Four upright posts form the mast of a vineyard robot, which carries a computer shelf, camera arms and a receiver.

Requirements, with heights from the post's foot:
- Brackets 38.1 wide, each with two holes 38.1 apart, bolt on with M8 bolts right through the post. Their lower holes are at 19.05 (foot), 247.65 (shelf) and 476.25 (camera arm).
- The arm must also go up by 457 in steps of at most 50, with hand tools.
- A frame hangs flush with the top, its bracket holes 57.15 and 95.25 below. The top must be between 1,150 and 1,300.
- Foot, shelf and top bolts run along the row, arm bolts across it.
- Bending: 40 N m at the foot, 35 N m at the arm, jolts included.
- Outdoors; 80 a year.

Every bracket height given is an odd multiple of half of 38.1. One row of holes at that pitch, starting half a pitch up, therefore serves them all and gives the arm its steps. Thirty-two pitches make 1,219 mm.

The post is square 6063-T6 tube, 38.1 wide to match the brackets, with a 2.3 wall. It is sawn, then drilled 8.4 in all four walls, because bolts come from both directions. Two crossing bolts can't share a level, so an arm has to skip the holes that a frame uses.

At a row of holes about 3,000 mm³ is left, so 40 N m gives 13 MPa and the holes do no harm. Each hole is countersunk to 9.0 and the end edges are broken, as hands and cables run along the posts. The finish is anodised.

The model, in CadQuery:

```python
"""Post."""

import cadquery as cq

INCH = 25.4
PROFILE = 1.5 * INCH  # slotted rails, posts and their hole pitch
POST_HOLES, POST_WALL, BOLT_HOLE = 32, 2.3, 8.4
EDGE_BREAK = 0.3  # on the cut edges of what is too long for the tumbler


def bar(size, radius):
    return (
        cq.Workplane("XY")
        .box(size, size, POST_HOLES * PROFILE, centered=(True, True, False))
        .edges("|Z")
        .fillet(radius)
    )


post = (
    bar(PROFILE, 1.5)
    .cut(bar(PROFILE - 2 * POST_WALL, 1))
    .faces("<Z or >Z")
    .edges()
    .chamfer(EDGE_BREAK)
)

spots = [((k + 0.5) * PROFILE, 0) for k in range(POST_HOLES)]
for x, y in ((1, 0), (0, 1), (-1, 0), (0, -1)):
    side = cq.Plane(
        origin=(x * PROFILE / 2, y * PROFILE / 2, 0), xDir=(0, 0, 1), normal=(x, y, 0)
    )
    post = (
        post.copyWorkplane(cq.Workplane(side))
        .pushPoints(spots)
        .cskHole(BOLT_HOLE, BOLT_HOLE + 2 * EDGE_BREAK, 90, depth=2 * POST_WALL)
    )

result = post
```
